- The fixed foot of a 120 kg palletizing robot, between its table and the waist reducer.
- Datum: waist axis and table top; X across, Y to the rear.
- Table: M20 threads at (±330, ±205) and (±230, ±290); 12 mm dowels at (±85, -325); a 320 mm hole through its top on the waist axis.
- Reducer: 330 mm output face at height 205, twelve M16 screws from below on a 270 circle, one dowel. Its case is 400 across and its flange starts at height 312.
- An 80 mm cable tube is pressed in on the axis; seven lines come up through its 70 mm bore.
- Stop pin, 25 mm, seated 50 deep at radius 280, 52° from X toward the rear; its seat's face is at height 285.
- Rear: connector plate 242 x 150, six M5.
- Other covers: 140 x 140 with four M5 on the connector box's +X side, 212 x 146 with eight M5 at the base's -X end, 98 x 142 with four M5 over a hand hole on top at +X. A harness clamp hangs in the connector box on two M6 at (±33, 330).
- Loads: 7.8 kN m about the axis, 16 kN m tilting, 28 kN on the pin, more in a crash.
- Leaked grease must be caught and drained. Dry hall.
- 200 a year; no metal moulds.

This is a hollow shape with boxes and openings on several sides, wanted 200 times a year, so it is sand cast with cores. Ductile iron suits it because the stop's seat must survive a crash that bends the pin.

A round bell with walls about 20 mm thick takes the tilting moment down to a 28 mm flange. With the arm square to the table the worst bolt sees 16,000 x 0.29 / 0.505 = 9.2 kN, and on the slant about 11, little for an M20. Buttresses stand behind the bolts.

The deck under the reducer is 30 mm thick at the screw heads. The bell is open below, so the screws and cables are reached through the table. Above the deck a neck rises to 292 mm round the reducer's case, 20 below its flange, and forms a trough with a drain plug at the front. The trough's floor is at 211 mm, so the 10.5 mm drain hole and its boss sit at 216, which puts the hole's underside level with the floor. At 228 the hole would begin 12 mm above it, and grease would stay there.

The stop pin sits in a boss of 40 mm radius on a hollow rib, so the pin yields first. The reducer's seat and dowel slot are milled in one set-up. The slot runs radially, so the dowel only clocks the joint and can't fight the spigot.

CAD program (build123d, mm):

```python
"""Base."""

from collections import namedtuple
from functools import cache, partial
from math import acos, atan2, cos, degrees, dist, radians, sin, tan
from build123d import *

def polar(centre, r, angle):
    return (centre[0] + r * cos(radians(angle)), centre[1] + r * sin(radians(angle)))


def tangent(a, b):
    """The angle of the normal of the line that runs counter-clockwise from circle a (x, y, r) to circle b."""
    return degrees(atan2(b[1] - a[1], b[0] - a[0]) - acos((a[2] - b[2]) / dist(a[:2], b[:2])))


def ring(d, count, start=0, centre=(0, 0)):
    return [polar(centre, d / 2, start + 360 * k / count) for k in range(count)]


def groups(d, centre=(0, 0)):
    """The twelve screws of a reducer's output: four between each two of its three crankshafts."""
    return [polar(centre, d / 2, 120 * k + a) for k in range(3) for a in (-30, -10, 10, 30)]


def grid(us, vs):
    return [(u, v) for u in us for v in vs]


def both(size, middle=0):
    return (middle - size, middle + size)


Cut = namedtuple("Cut", "kind side at d top bottom inner fine deep turn", defaults=[0, 0, 0, 0])
faced, flat, bored, stub, sunk, slotted, drilled, tapped, reamed, countersunk, threaded = (partial(Cut, kind) for kind in ("face", "flat", "bore", "stub", "sink", "slot", "drill", "tap", "ream", "countersink", "thread"))
O = (0, 0)
PITCH = {3: 0.5, 4: 0.7, 5: 0.8, 6: 1, 8: 1.25, 10: 1.5, 12: 1.75, 16: 2, 20: 2.5}
TAP_DRILL = {3: 2.5, 4: 3.3, 5: 4.2, 6: 5, 8: 6.8, 10: 8.5, 12: 10.2, 16: 14, 20: 17.5}
CLEAR = {3: 3.4, 4: 4.5, 5: 5.5, 6: 6.6, 8: 9, 10: 11, 12: 13.5, 16: 17.5, 20: 22}
DRAFT, STOCK, LEAD = 1.5, 3, 1  # castings: draft, machining stock; lead-in chamfer of every seat
JIG_HOLE = 9  # for the screws that hold a large casting on the machine's table
PLAY = 0.02  # of a seat (H7) round the spigot of a bought motor or reducer
FREE = 0.03
DOWEL_ROOM, DOWEL_LEAD = 1, 0.5  # a dowel beside a spigot or another dowel only clocks its piece, in a radial slot with this room each way and this lead-in
PLUG, PLUG_PITCH, PLUG_L = 12, 1.5, 10  # taper plug DIN 906
BOND_L = 10
GREASE_WAY = 2  # a recess under each reducer's output joins its plug to the passages through the reducer
GAUGE, GAUGE_DEPTH = 10 + FREE, 16  # each axis is mastered with a pin in two reamed holes


def plug_hole(side, at, face, wall):
    """To fill, vent or drain the room behind this wall."""
    return tapped(side, at, PLUG, face, face - int(side[0] + "1") * (PLUG_L + 3), fine=PLUG_PITCH, deep=wall)


def bond_hole(side, at, face):
    return tapped(side, [at], 6, face, face - int(side[0] + "1") * (BOND_L + 1))


Reducer = namedtuple("Reducer", "output spigot flange flange_from flange_to case_end length pcd count screw output_pcd output_screw dowel")
WAIST_RV = Reducer(330, 400, 470, 107, 133, 153, 148, 440, 24, 12, 270, 16, 12)
PILOT = 6  # an output stands this deep in what it drives


def output_holes(rv, centre=O):
    return groups(rv.output_pcd, centre) if rv.output_screw > 10 else ring(rv.output_pcd, 6, 15, centre)


def dowel_angle(rv):
    return 180 if rv.output_screw > 10 else 165


def output_dowel(rv, centre=O):
    return [polar(centre, rv.output_pcd / 2, dowel_angle(rv))]


def output_seal(rv):
    return 5 * round((rv.output_pcd - 2 * rv.output_screw - 14) / 5)


def grease_way(rv):
    return output_seal(rv) - 6


BASE_FLANGE, BOLT_SEAT, BASE_FRONT = 28, 35, -366
BASE_BOLTS = grid(both(330), both(205)) + grid(both(230), both(290))
BASE_DOWELS = grid(both(85), [-325])  # one jig reams base and table
BASE_JIG = grid(both(165), both(335))  # holding holes
BELL_R, BELL_H, NECK_R, NECK_H, BASE_WALL = 250, 250, 235, 292, 14
DECK_UNDER, DECK_SEAT = 175, 205  # the deck that carries the waist reducer
BLOCK_X, BLOCK_H = 400, 190
BASE_LUGS, BASE_LUG_H = grid(both(300), [92]), 232  # their threads take eye bolts, or posts that narrow the waist's range
END_FACE, END_MID, END_COVER, END_OPENING = -BLOCK_X - 1, 108, (212, 146), (168, 102)
END_SCREWS = grid((-96, -32, 32, 96), both(63))
STOP_R, STOP_ANGLE, STOP_BOSS_H = 280, 52, 285  # a sleeved pin on the base meets a pin under the turret
STOP_D = 25
STOP_SEAT = 50
STOP_BOSS_R, STOP_RIB_R, STOP_CORE_R = 40, 45, 24  # both bosses are stronger than their pins; the base's stands on a hollow rib
BASE_STOP, WAIST_GAUGE = polar(O, STOP_R, STOP_ANGLE), polar(O, NECK_R + 10, STOP_ANGLE)
BOX_X, BOX_Y, BOX_H = 130, 520, 180
BOX_REAR, BOX_SIDE, BOX_MID, SIDE_Y = BOX_Y + 3, BOX_X + 3, 100, 435  # cover faces
REAR_OPENING, SIDE_OPENING, HAND_HOLE = (204, 114), (112, 112), (60, 100)
HAND_HOLE_AT = (325, -20)
PLATE_SCREWS = grid((-113, 0, 113), both(66))
SIDE_SCREWS = grid(both(62), both(62))
HAND_SCREWS = grid(both(40), both(62))
HARNESS_CLAMP_Y, BOX_CEILING, CEILING_PAD = 330, BOX_H - BASE_WALL, 6
GRIP_PITCH = 66
GRIP_W = 30
DRAIN_H = 216  # empties the trough round the reducer: the hole's underside is level with its floor
WAIST_DRAIN, BASE_BOND = (0, -80), (75, 170)
TUBE_D = 80
TUBE_BORE = 70
TUBE_FOOT = 184
BASE_CUTS = [
    flat("-Z", [(-415, -385), (415, BOX_Y + 15)], 0, -STOCK, 0),
    flat("-Z", [(-130, -395), (130, BASE_FRONT)], 0, 0, BASE_FLANGE + 1),
    flat("-Z", [(-110, -395), (110, -345)], 0, 0, 10),
    sunk("-Z", output_holes(WAIST_RV), 26, DECK_UNDER - STOCK, DECK_UNDER),
    reamed("-Z", BASE_DOWELS, 12 + FREE, 0, 18),
    plug_hole("-Z", [WAIST_DRAIN], DECK_UNDER - STOCK, DECK_SEAT - DECK_UNDER + STOCK),
    bond_hole("-Z", BASE_BOND, DECK_UNDER - STOCK),
    tapped("-Z", grid(both(GRIP_PITCH / 2), [HARNESS_CLAMP_Y]), 6, BOX_CEILING - CEILING_PAD, BOX_CEILING - CEILING_PAD + 11),
    faced("+Z", [O], 2 * NECK_R + 6, NECK_H + STOCK, NECK_H, 420),
    bored("+Z", [O], WAIST_RV.output + PLAY, DECK_SEAT + PILOT, DECK_SEAT, TUBE_BORE),
    faced("+Z", [O], grease_way(WAIST_RV), DECK_SEAT, DECK_SEAT - GREASE_WAY, TUBE_BORE),
    bored("+Z", [O], TUBE_D, DECK_SEAT - GREASE_WAY, TUBE_FOOT, TUBE_BORE),
    faced("+Z", [BASE_STOP], 2 * STOP_BOSS_R + 6, STOP_BOSS_H + STOCK, STOP_BOSS_H),
    reamed("+Z", [BASE_STOP], STOP_D, STOP_BOSS_H, STOP_BOSS_H - STOP_SEAT, deep=STOP_SEAT),
    reamed("+Z", [WAIST_GAUGE], GAUGE, STOP_BOSS_H, STOP_BOSS_H - GAUGE_DEPTH),
    tapped("+Z", BASE_LUGS, 20, BASE_LUG_H, BASE_LUG_H - 34),
    sunk("+Z", BASE_BOLTS, 40, BOLT_SEAT + STOCK, BOLT_SEAT),
    drilled("+Z", BASE_BOLTS, CLEAR[20], BOLT_SEAT, 0),
    drilled("+Z", output_holes(WAIST_RV), CLEAR[16], DECK_SEAT, DECK_UNDER),
    slotted("+Z", output_dowel(WAIST_RV), WAIST_RV.dowel + FREE, DECK_SEAT, DECK_SEAT - 16),
    tapped("+Z", [(HAND_HOLE_AT[0] + u, HAND_HOLE_AT[1] + v) for u, v in HAND_SCREWS], 5, BLOCK_H, BLOCK_H - 9),
    drilled("+Z", BASE_JIG, JIG_HOLE, BASE_FLANGE, -STOCK),
    tapped("+Y", [(u, BOX_MID + v) for u, v in PLATE_SCREWS], 5, BOX_REAR, BOX_REAR - 11),
    tapped("+X", [(SIDE_Y + u, BOX_MID + v) for u, v in SIDE_SCREWS], 5, BOX_SIDE, BOX_SIDE - 11),
    tapped("-X", [(u, END_MID + v) for u, v in END_SCREWS], 5, END_FACE, END_FACE + 9),
    plug_hole("-Y", [(0, DRAIN_H)], -BELL_R - 5, 45),
]


def belt(*wheels):
    """The outline that runs counter-clockwise round circles (x, y, r); a negative r is a hollow."""
    with BuildSketch() as sketch:
        if len(wheels) == 1:
            with Locations(wheels[0][:2]):
                Circle(wheels[0][2])
        else:
            pairs = list(zip(wheels, wheels[1:] + wheels[:1]))
            normals = [tangent(a, b) for a, b in pairs]
            with BuildLine():
                for (a, b), come, go in zip(pairs, normals[-1:] + normals, normals):
                    sweep = (go - come) % 360 - 360 * (a[2] < 0)
                    if a[2]:
                        ThreePointArc(polar(a, a[2], come), polar(a, a[2], come + sweep / 2), polar(a, a[2], go))
                    Line(polar(a, a[2], go), polar(b, b[2], go))
            make_face()
    return sketch.sketch


def polygon(*corners, r=0):
    """A polygon of corners (x, y) or (x, y, radius)."""
    area = sum(a[0] * b[1] - a[1] * b[0] for a, b in zip(corners, corners[1:] + corners[:1]))
    with BuildSketch() as sketch:
        Polygon(*[c[:2] for c in corners][:: 1 if area > 0 else -1], align=None)
        for c in corners:
            if radius := c[2] if len(c) > 2 else r:
                fillet(sketch.vertices().sort_by_distance((*c[:2], 0))[0], radius)
    return sketch.sketch


def box(x0, y0, x1, y1, r=0):
    return polygon((x0, y0), (x1, y0), (x1, y1), (x0, y1), r=r)


def centred(size, at=O, r=0):
    return box(at[0] - size[0] / 2, at[1] - size[1] / 2, at[0] + size[0] / 2, at[1] + size[1] / 2, r)


def disc(at, r):
    return belt((*at, r))


def dowel_slot(r):
    return belt(*[(x, 0, r) for x in both(DOWEL_ROOM)])


def mirrored(*corners):
    """Corners of the half at +X, then those of the other half."""
    return [*corners, *[(-c[0], *c[1:]) for c in corners[::-1]]]


def pad(outline, z0, z1, edge=0, draft=DRAFT, windows=(), mode=Mode.ADD):
    """A drafted pad from z0 up or down to z1, with windows through it and its far edges rounded."""
    height = abs(z1 - z0)
    with BuildPart() as feature:
        extrude(outline, height, taper=draft)
        for window in windows:
            pad(window, height, 0, draft=draft, mode=Mode.SUBTRACT)
        if edge:
            fillet(feature.faces().sort_by(Axis.Z)[-1].edges(), edge)
    add((feature.part if z1 > z0 else feature.part.mirror(Plane.XY)).moved(Pos(0, 0, z0)), mode=mode)


pocket = partial(pad, mode=Mode.SUBTRACT)


def blend(part, r):
    """Rounds the inside corners where the last feature meets the rest."""
    fillet(part.edges(Select.NEW).filter_by(lambda edge: edge.is_interior), r)


def prism(outline, z0, z1, plane=Plane.XY, mode=Mode.ADD):
    extrude(plane.offset(z0) * outline, z1 - z0, dir=plane.z_dir, mode=mode)


def spin(corners, places=(Location(),), mode=Mode.ADD, r=0):
    """A section of corners (radius, height), revolved about the Z of each place."""
    with BuildPart() as feature:
        revolve(Plane.XZ * polygon(*corners, r=r), Axis.Z)
    add([feature.part.moved(place) for place in places], mode=mode)


def on(side, at=O, level=0):
    """A place on a face that looks to this side: Z points out of it."""
    axis = "XYZ".index(side[1])
    return Pos(*at[:axis], level, *at[axis:]) * {"+Z": Rot(), "-Z": Rot(180, 0, 0), "+Y": Rot(-90, 0, 0), "-Y": Rot(90, 0, 0), "+X": Rot(0, 90, 0), "-X": Rot(0, -90, 0)}[side]


def pitch_of(cut):
    return cut.fine or PITCH[cut.d]


def drill_depth(cut):
    """How deep the drill goes at full diameter before a tap or reamer."""
    return cut.deep or abs(cut.top - cut.bottom) + (3 * pitch_of(cut) if cut.kind == "tap" else 0.5 if cut.kind == "ream" else 0)


def drill_size(cut):
    if cut.kind == "tap":
        return round(cut.d - cut.fine, 1) if cut.fine else TAP_DRILL[cut.d]
    return round(cut.d - (0.2 if cut.d < 13 else 0.5), 1) if cut.kind == "ream" else cut.d


def point_of(d):
    return d / 2 / tan(radians(59))


def cut_section(cut):
    """Half the section of a round feature, from its mouth down."""
    r, depth = cut.d / 2, abs(cut.top - cut.bottom)
    if cut.kind in ("tap", "ream", "drill"):
        core, deep = drill_size(cut) / 2, drill_depth(cut)
        return [(0, 1), (r, 1), (r, -depth), *[(core, -depth)] * (core < r), *[(core, -deep)] * (deep > depth), (0, -deep - point_of(2 * core))]
    if cut.kind == "bore":
        return [(0, 1), (r + LEAD, 1), (r + LEAD, 0), (r, -LEAD), (r, -depth), (0, -depth)]
    if cut.kind == "stub":
        return [(r - LEAD, 1), (cut.inner / 2, 1), (cut.inner / 2, -depth), (r, -depth), (r, -LEAD), (r - LEAD, 0)]
    if cut.kind == "countersink":
        return [(0, 0), (r, 0), (0, -depth)]
    return [(0, 1), (r, 1), (r, -depth), (0, -depth)]


def cut_room(cut):
    """What a feature takes away, at each of its places."""
    r, depth, places = cut.d / 2, abs(cut.top - cut.bottom), cut.at
    with BuildPart() as room:
        if cut.kind == "flat":
            (u0, v0), (u1, v1) = cut.at
            places = [((u0 + u1) / 2, (v0 + v1) / 2)]
            prism(centred((abs(u1 - u0), abs(v1 - v0))[:: -1 if cut.side[1] == "X" else 1], r=9), -depth, 1)
        elif cut.kind == "slot":
            prism(dowel_slot(r), -depth, 0)
            extrude(dowel_slot(r + DOWEL_LEAD), -DOWEL_LEAD, taper=45)
        else:
            spin(cut_section(cut))
    return [room.part.moved(Rot(0, 0, cut.turn) * on(cut.side, at, cut.top)) for at in places]


def machine(cuts):
    """Faces, seats and holes, cut into the piece that is being built."""
    if cuts:
        add([room for cut in cuts for room in cut_room(cut)], mode=Mode.SUBTRACT)


def cored(body, core):
    with BuildPart() as part:
        add(body)
        add(core, mode=Mode.SUBTRACT)
    return part.part


def stop_rib(root, r):
    return belt((root, -r, 0), (STOP_R, 0, r), (root, r, 0)).moved(Rot(0, 0, STOP_ANGLE))


@cache
def base_body():
    with BuildPart() as part:
        pad(polygon(*mirrored((140, -372, 20), (300, -315, 200), (BLOCK_X + 4, -160, 40), (BLOCK_X + 4, 160, 40), (300, 315, 200), (140, 372, 20))), -STOCK, BASE_FLANGE, 5)
        spin([(0, 0), (BELL_R + 28, 0), (BELL_R + 26, BASE_FLANGE), (BELL_R + 3, 122, 60), (BELL_R, BELL_H, 8), (NECK_R + 1, BELL_H, 4), (NECK_R, NECK_H + STOCK), (NECK_R - 17, NECK_H + STOCK), (NECK_R - 20, DECK_SEAT + PILOT, 6), (0, DECK_SEAT + PILOT)])
        for sx, sy in grid((1, -1), (1, -1)):
            pad(belt(*[(sx * x, sy * y, 30) for x, y in (BASE_BOLTS[3], BASE_BOLTS[7])]), BASE_FLANGE - 5, BOLT_SEAT + STOCK, 3, 10)
            blend(part, 4)
        for angle in (48, 132, 228, 312):  # buttresses behind the bolts
            pad(box(BELL_R - 70, -80, BELL_R + 52, 80, 38).moved(Rot(0, 0, angle)), BASE_FLANGE - 5, 112, 8, 17)
        for s, lug in zip((-1, 1), BASE_LUGS):  # side blocks
            pad(polygon((s * 175, -180), (s * BLOCK_X, -122), (s * BLOCK_X, 122), (s * 175, 180), r=14), 0, BLOCK_H, 6)
            blend(part, 3)
            pad(centred((95, 44), lug, 10), BLOCK_H - 5, BASE_LUG_H, 4)
            blend(part, 6)
        pad(stop_rib(NECK_R - 12, STOP_RIB_R), BASE_FLANGE - 5, STOP_BOSS_H + STOCK, draft=1)
        prism(centred(END_COVER, (0, END_MID), 6), END_FACE, END_FACE + BASE_WALL, Plane.YZ)
        pad(box(-BOX_X, 200, BOX_X, BOX_Y, 14), -STOCK, BOX_H, 6)
        prism(centred((242, 150), (0, BOX_MID), 6), -BOX_REAR, -BOX_Y + BASE_WALL, Plane.XZ)
        prism(centred((140, 140), (SIDE_Y, BOX_MID), 6), BOX_X - BASE_WALL, BOX_SIDE, Plane.YZ)
        spin([(0, -10), (22, -10), (15, 5), (0, 5)], [on("-Y", (0, DRAIN_H), -BELL_R)])
        blend(part, 4)
        spin([(0, DECK_SEAT + PILOT), (NECK_R - 20, DECK_SEAT + PILOT, 6), (NECK_R - 17, NECK_H + STOCK), (0, NECK_H + STOCK)], mode=Mode.SUBTRACT)
    return part.part


@cache
def base_core():
    with BuildPart() as part:
        spin([(0, -20), (BELL_R + 8, -20), (BELL_R + 6, BASE_FLANGE), (BELL_R - 17, 120, 60), (BELL_R - 19, DECK_UNDER - STOCK, 20), (TUBE_BORE / 2, DECK_UNDER - STOCK), (TUBE_BORE / 2, DECK_SEAT + 40), (0, DECK_SEAT + 40)])
        for s in (1, -1):
            pad(polygon((s * 226, -152, 10), (s * (BLOCK_X - BASE_WALL), -110), (s * (BLOCK_X - BASE_WALL), 110), (s * 226, 152, 10), (s * 274, 60, 100), (s * 274, -60, 100), r=16), -20, BLOCK_H - BASE_WALL, 4)
            pad(centred((100, 100), (s * 255, 0), 16), -20, 110, 10)
        pad(stop_rib(BELL_R - 60, STOP_CORE_R), -20, DECK_UNDER - BASE_WALL, 8, 1)
        pad(disc(BASE_STOP, STOP_CORE_R - 2), -20, STOP_BOSS_H - STOP_SEAT - 22, 12, 1)
        pad(box(BASE_WALL - BOX_X, 170, BOX_X - BASE_WALL, BOX_Y - BASE_WALL, 14), -20, BOX_CEILING, 8)
        pocket(centred((GRIP_PITCH + 28, GRIP_W + 8), (0, HARNESS_CLAMP_Y), 6), BOX_CEILING + 1, BOX_CEILING - CEILING_PAD)
        prism(centred(REAR_OPENING, (0, BOX_MID), 10), -BOX_REAR - 20, -BOX_Y + 40, Plane.XZ)
        prism(centred(SIDE_OPENING, (SIDE_Y, BOX_MID), 10), BOX_X - 40, BOX_SIDE + 20, Plane.YZ)
        prism(centred(END_OPENING, (0, END_MID), 10), END_FACE - 20, END_FACE + 40, Plane.YZ)
        prism(centred(HAND_HOLE, HAND_HOLE_AT, 15), BLOCK_H - 40, BLOCK_H + 20)
    return part.part


casting = cored(base_body(), base_core())
cuts = BASE_CUTS

with BuildPart() as part:
    add(casting)
    machine(cuts)

result = part.part
```
